- Stiffens the joint between a robot pedestal's leg and its foot plate. There are four legs, and 1,600 ribs are needed a year.
- The leg is a 150 mm square steel box tube with a 6 mm wall, upright and welded to the foot.
- The foot plate is 20 mm thick and 380 wide, and reaches 245 mm out from the leg's outer face.
- Four M20 floor anchors stand 90 and 190 mm out from that face, 140 mm to either side of the leg's middle. Their nuts must stay open to a spanner.
- Worst load: when the arm hits a stop, the leg pulls up with 55 kN against the four anchors.
- Indoors, dusty; painted together with the pedestal.

The anchors' mean distance is 140 mm, so the foot must carry 55 kN x 0.14 m = 7.7 kN m at the leg's face. The 20 mm plate alone would see about 300 MPa there, past the yield of mild steel. It needs depth.

One upright triangle on the leg's centreline gives that depth and leaves both rows of nuts open. I make it 260 mm high and 235 long, which ends 10 mm short of the plate's edge. With 10 mm of thickness, rib and plate together see about 34 MPa.

The leg's wall is far nearer its limit, because the rib pulls on the middle of a face 150 mm wide and only 6 mm thick. By the yield-line rule for a plate welded along a box tube, that face holds 235 x 6² x (2 x 260/150 + 4 x √(1 - 10/150)) = 62 kN straight out, and as a moment 0.5 x 62 kN x 0.26 m = 8.1 kN m. That is only 5% over the 7.7 kN m, though the foot plate's own bending strength comes on top. The joint holds, but a hard stop can leave the wall slightly bulged at the rib's upper tip, so look there afterwards. A thicker rib would not help.

It is laser-cut from S235, which welds readily to tube and plate. Both tips end in a blunt 12 mm edge instead of a point, so the weld has metal to finish on. The inner corner is square, so the leg's own weld has to stop short of the rib.

The model, in FreeCAD:

```python
"""Foot rib, drawn lying flat: x runs out from the leg's outer face, y up from the foot plate, z through the thickness."""

import FreeCAD as App
import Part
from FreeCAD import Vector

GUSSET_T = 10
FOOT_RIB = (235, 260)


def gusset(along, high, thickness):
    corners = [(0, 0), (along, 0), (along, 12), (12, high), (0, high)]
    points = [Vector(x, y, 0) for x, y in corners]
    outline = Part.makePolygon(points + [points[0]])
    return Part.Face(outline).extrude(Vector(0, 0, thickness))


result = gusset(*FOOT_RIB, GUSSET_T)
Part.show(result)
```
